This is the open vessel of a small electric blotting tank. It holds buffer at 4 to 45 °C and a lift-out electrode frame. Heights are from the frame's lower edge, plan positions from the tank's middle.
- Frame: 122 mm long, from y = -42.5 to 32. Its walls end at 111 and the buffer must cover them. It hangs by arms at 107 that reach x = ±76 at y = 6 and ±80 at y = -33.
- Each side of the frame has a sprung tooth, x = ±76 to ±77.9, y = -23, top at 115. It must hold against 12.5 N upward.
- A freezer pack, 100 x 9 x 124 mm, stands behind the frame.
- A 4 mm stir bar turns under the cassettes, which end at 1.5.
- The lid rests on the rim at 123. Its skirt drops 19 mm round the rim, where it is 183.6 x 115.6 mm inside, and is notched 8.5 mm deep over the middle 60 mm front and back. Thumb posts stand level with the rim at x = ±82.5, y = 26, on M4 screws that must stay dry.
- Buffer: 1.2 litres at most, contents in place.
- Four feet, 10 mm across and 3 mm high, are glued under the floor at x = ±59, y = ±40 and stand on the bench at -10.
- The electrodes must be visible.
- 2,000 a year.

The contents must be visible and the vessel must not leak, so it is one injection moulding in clear acrylic, with 3 mm walls and 1 degree of draft.

The frame's arms need length only near the top. Below the ledge the ends are hollowed inward, which saves about 0.35 litres, and recesses front and back save 0.13 more.

Ribs with 30 degree ramps lead the frame down and leave it 0.4 mm of play. Two of them also keep the pack's bay open. A 0.4 mm step in the wall marks the fill line, 2 mm above the frame's walls.

The posts stand on towers cored from outside by 9 mm wells, so the buffer in the tank cannot reach their screws. The floor leaves 5.5 mm under the cassettes for the stir bar.

The notches for the teeth, 2 mm deep, lie across the mould's pull and are milled afterwards.

The model, in FreeCAD:

```python
"""Tank. Heights are from the bench, 10 mm below the lower edge of the frame, here called the module."""

import math

import FreeCAD as App
import Part
from FreeCAD import Vector

WALL, DRAFT = 3, 1
FOOT_H, RIM_Z = 3, 133
LEDGE_Z, FILL_Z, FILL_STEP = 117, 123, 0.4  # a step in the wall is the fill line; warm buffer flows over the module's walls
RIM_L, RIM_W, BASE_L = 182, 112, 151
RECESS_W, RECESS_D, RECESS_SLANT = 69, 8, 2
HOLLOW_R, HOLLOW_D = 70, 6.5
FOOT_X, FOOT_Y, RING_H, GATE_D = 59, 40, 1, 6
TOWER_D, WELL_D = 14, 9
GUIDE_X, GUIDE_T, GUIDE_PLAY, RAMP = 54, 1.4, 0.4, 30
KEEPER_Y, KEEPER_Z, KEEPER_H, KEEPER_DEPTH = -23, 125.3, 5, 2
POST_X = 82.5
POST_Y = 26
MODULE_L = 122
FRONT_Y = -42.5
CHEEK_W = 68.5
FINE_DRAFT = 0.5
EAR_L = 15
FIXING_HOLE = 4.5
CARRIER_T = 3
BACK_Y = FRONT_Y + CHEEK_W + 2 * CARRIER_T
KEEPER_X = MODULE_L / 2 + EAR_L + GUIDE_PLAY
SLOPE = math.tan(math.radians(DRAFT))
ORIGIN = Vector(0, 0, 0)
Z_AXIS = Vector(0, 0, 1)


def waisted(length, width, notch, depth, slant, inset, z):
    """Plan of the tank: a rectangle with a notch in each long side."""
    shift = inset * (math.hypot(depth, slant) - slant) / depth
    quarter = [(length / 2 - inset, width / 2 - inset),
               (notch / 2 + shift, width / 2 - inset),
               (notch / 2 - slant + shift, width / 2 - depth - inset)]
    half = quarter + [(-x, y) for x, y in reversed(quarter)]
    return [Vector(x, y, z) for x, y in half + [(-x, -y) for x, y in half]]


def drafted(lower, upper):
    """A prism that narrows from one plan to the other, with sharp corners."""
    faces = [Part.Face(Part.makePolygon(plan + plan[:1])) for plan in (lower, upper)]
    for i in range(len(lower)):
        corners = [lower[i - 1], lower[i], upper[i], upper[i - 1], lower[i - 1]]
        faces.append(Part.Face(Part.makePolygon(corners)))
    return Part.makeSolid(Part.makeShell(faces))


def hollow_plan(inset, z):
    """Plan of the hollow at the +x end, with rounded corners beside the arc."""
    corner_r = 12
    centre_x = BASE_L / 2 - HOLLOW_D + HOLLOW_R
    corner_x = BASE_L / 2 - corner_r
    corner_y = math.sqrt((HOLLOW_R + corner_r) ** 2 - (centre_x - corner_x) ** 2)
    angle = math.asin(corner_y / (HOLLOW_R + corner_r))
    r = corner_r - inset
    end_x = BASE_L / 2 - inset
    far_x, side_y = BASE_L / 2 + 3 * HOLLOW_R, 1.5 * HOLLOW_R

    half = [(far_x, side_y), (end_x, side_y), (end_x, corner_y),
            (corner_x + r * math.cos(angle / 2), corner_y - r * math.sin(angle / 2)),
            (corner_x + r * math.cos(angle), corner_y - r * math.sin(angle))]
    points = half + [(centre_x - HOLLOW_R - inset, 0)] + [(x, -y) for x, y in reversed(half)]
    p = [Vector(x, y, z) for x, y in points]
    return Part.Wire([
        Part.makeLine(p[0], p[1]),
        Part.makeLine(p[1], p[2]),
        Part.Arc(p[2], p[3], p[4]).toShape(),
        Part.Arc(p[4], p[5], p[6]).toShape(),
        Part.Arc(p[6], p[7], p[8]).toShape(),
        Part.makeLine(p[8], p[9]),
        Part.makeLine(p[9], p[10]),
        Part.makeLine(p[10], p[0]),
    ])


def uprights(shape):
    """The straight upright edges along the long sides, as (edge, |x|, |y|)."""
    found = []
    for e in shape.Edges:
        if len(e.Vertexes) == 2 and abs(e.Vertexes[0].Z - e.Vertexes[1].Z) > 0.9 * e.Length:
            c = e.CenterOfMass
            if abs(c.y) > FOOT_Y:
                found.append((e, abs(c.x), abs(c.y)))
    return found


def tank_form(inset):
    """The tank's outside, or with an inset of one wall the room in it."""
    foot = FOOT_H + inset
    recess = (RECESS_W, RECESS_D, RECESS_SLANT)
    form = drafted(waisted(RIM_L, RIM_W, *recess, inset + (RIM_Z - foot) * SLOPE, foot),
                   waisted(RIM_L, RIM_W, *recess, inset, RIM_Z))

    # Hollowed ends under the two ledges
    height = LEDGE_Z - WALL - FOOT_H + inset
    hollow = Part.makeLoft([hollow_plan(inset, FOOT_H),
                            hollow_plan(inset - height * SLOPE, FOOT_H + height)], True, True)
    hollow = hollow.makeFillet(2.5 if inset else 0.8,
                               [e for e in hollow.Edges if e.CenterOfMass.z > FOOT_H + height - 0.1])
    form = form.cut([hollow, hollow.rotated(ORIGIN, Z_AXIS, 180)]).removeSplitter()

    # Inner and outer corners of the recesses, then the corners at the ends
    form = form.makeFillet(1.5 + inset, [e for e, x, y in uprights(form) if x < 60 and y < 50])
    form = form.makeFillet(4.5 - inset, [e for e, x, y in uprights(form) if x < 60 and y > 50])
    form = form.makeFillet(5 - inset, [e for e, x, y in uprights(form) if x > 60])
    return form.makeFillet(1 if inset else 2.5,
                           [e for e in form.Edges if e.CenterOfMass.z < foot + 0.01])


def guide(edge, foot, top, reach, thickness):
    """A rib that stands out from the wall to its edge, with a ramp of that reach at its top"""
    knee = top - reach / math.tan(math.radians(RAMP))
    lean = edge + (knee - foot) * math.tan(math.radians(FINE_DRAFT))
    profile = [(edge, foot), (RIM_L / 2, foot), (RIM_L / 2, top), (lean + reach, top), (lean, knee), (edge, foot)]
    rib = Part.Face(Part.makePolygon([Vector(x, -WALL, z) for x, z in profile])).extrude(Vector(0, 2 * WALL, 0))

    # The rib's sides are drafted from its top
    t = thickness / 2
    root = t + (top - foot) * math.tan(math.radians(FINE_DRAFT))
    section = [(-root, foot), (root, foot), (t, top), (-t, top), (-root, foot)]
    sides = Part.Face(Part.makePolygon([Vector(0, y, z) for y, z in section])).extrude(Vector(RIM_L, 0, 0))
    return rib.common(sides)


def tank_room():
    floor = FOOT_H + WALL
    below = Part.makeBox(2 * RIM_L, 2 * RIM_W, FILL_Z, Vector(-RIM_L, -RIM_W, 0))
    room = tank_form(WALL - FILL_STEP).cut(below)
    room = room.fuse(tank_form(WALL)).removeSplitter()

    # Ribs lead the module to its place and keep the pack's bay open; the third is the keeper of a catch
    end_rib = guide(MODULE_L / 2 + GUIDE_PLAY, floor, LEDGE_Z, 6.5, GUIDE_T)
    back_rib = guide(BACK_Y + GUIDE_PLAY, floor, RIM_Z, 21, GUIDE_T).rotated(ORIGIN, Z_AXIS, 90)
    keeper = guide(KEEPER_X, LEDGE_Z, RIM_Z - 1, 3, WALL)
    for side, turn in ((1, 0), (-1, 180)):
        room = room.cut([
            end_rib.rotated(ORIGIN, Z_AXIS, turn),
            back_rib.translated(Vector(side * GUIDE_X, 0, 0)),
            keeper.rotated(ORIGIN, Z_AXIS, turn).translated(Vector(0, KEEPER_Y, 0)),
        ])

    # Towers carry the posts at the height of the rim
    height = RIM_Z - LEDGE_Z + 1
    for x in (-POST_X, POST_X):
        room = room.cut(Part.makeCone(TOWER_D / 2, TOWER_D / 2 - height * SLOPE, height,
                                      Vector(x, POST_Y, LEDGE_Z - 1)))
    return room.removeSplitter()


def tank_moulding():
    tank = tank_form(0).cut(tank_room())

    ring_z = FOOT_H - RING_H
    pads = [Part.makeCylinder(GATE_D / 2, RING_H, Vector(0, 0, ring_z))]  # gate pad
    for x in (-FOOT_X, FOOT_X):
        for y in (-FOOT_Y, FOOT_Y):
            at = Vector(x, y, ring_z)
            pads.append(Part.makeCylinder(8.5, RING_H, at).cut(Part.makeCylinder(6.5, RING_H, at)))
    tank = tank.fuse(pads).removeSplitter()

    # The towers are hollow from outside, so that the posts' screws stay dry
    height = RIM_Z - LEDGE_Z + 1
    for x in (-POST_X, POST_X):
        tank = tank.cut(Part.makeCone(WELL_D / 2, WELL_D / 2 - height * SLOPE, height,
                                      Vector(x, POST_Y, LEDGE_Z - WALL - 1)))
        tank = tank.cut(Part.makeCylinder(FIXING_HOLE / 2, WALL, Vector(x, POST_Y, RIM_Z - WALL)))
    return tank


tank = tank_moulding()
# Notches in the keepers
for x in (-KEEPER_X, KEEPER_X):
    corner = Vector(x - KEEPER_DEPTH, KEEPER_Y - WALL, KEEPER_Z - KEEPER_H)
    tank = tank.cut(Part.makeBox(2 * KEEPER_DEPTH, 2 * WALL, KEEPER_H, corner))

result = tank.removeSplitter()
Part.show(result)
```
